This part collects the earth conductors of a house in an outdoor switch box. It must clamp six conductors, each AWG10 to AWG4, copper or aluminium, and each removable on its own with a hand tool from the front. It sits on bare metal of the rear wall, on two M5 studs 110 mm apart that stand 23.5 mm proud of the wall. A 1 mm washer and a 4.7 mm nut go on each stud. The conductors run parallel to the wall and at right angles to the line between the studs. It carries earth fault current until the breaker trips. The air is damp, with no direct rain. Yearly need: 3,000, one per box.

6061 aluminium suits both conductor metals once it is tinned; bare, it would miss the need for copper: in damp air the aluminium would corrode under a copper conductor, and the earth joint's resistance would rise. So the bar is tinned all over, 8 µm thick, after tapping. The tin narrows the M8 threads by four times its thickness, 0.03 mm, so I tap them to 6G. At this volume I saw it from extruded bar, then drill, tap and tin it.

Six 7 mm bores take AWG4 with room to enter. At 16 mm pitch they span 80 mm, which leaves 15 mm from the last bore to each stud. An M8 set screw over each bore is wider than the bore, so a thin strand cannot slip past its side. The section is 15 x 14 mm: the M8 thread keeps 3.5 mm of wall at each side, and the bore, centred 6 mm up, keeps 2.4 mm of floor under the tap drill's full width. The drill's 118° point goes 2.0 mm deeper and leaves 0.4 mm at the middle, where the box's wall backs it. Washer and nut end 19.7 mm above the wall, so the studs show almost 4 mm of thread. The 5.5 mm stud holes allow for the studs' pitch error. The bar is 127 mm long.

The part in CadQuery (millimetres):

```python
"""Earth bar, tinned all over after tapping."""

import cadquery as cq

EARTH_L = 127
EARTH_W = 15
EARTH_H = 14
EARTH_STUD_PITCH, EARTH_WAYS, EARTH_PITCH, EARTH_BORE, EARTH_BORE_Z = 110, 6, 16, 7, 6  # AWG10 to AWG4
EARTH_SCREW_D, EARTH_THREAD_L, EARTH_HOLE = 8, 9.6, 5.5
EARTH_XS = [(k - (EARTH_WAYS - 1) / 2) * EARTH_PITCH for k in range(EARTH_WAYS)]
TAP_DRILL, TAP_LEAD = {3: 2.5, 4: 3.3, 5: 4.2, 8: 6.8, 14: 12}, 2

bores = (
    cq.Workplane("XZ")
    .pushPoints([(x, EARTH_BORE_Z) for x in EARTH_XS])
    .circle(EARTH_BORE / 2)
    .extrude(EARTH_W, both=True)
)

bar = (
    cq.Workplane("XY")
    .box(EARTH_L, EARTH_W, EARTH_H, centered=(True, True, False))
    .cut(bores)
    .faces(">Z")
    .workplane(origin=(0, 0, EARTH_H))
    .pushPoints([(x, 0) for x in EARTH_XS])
    .cboreHole(TAP_DRILL[EARTH_SCREW_D], EARTH_SCREW_D, EARTH_THREAD_L, depth=EARTH_THREAD_L + TAP_LEAD)
    .pushPoints([(side * EARTH_STUD_PITCH / 2, 0) for side in (-1, 1)])
    .hole(EARTH_HOLE)
)

result = bar
```
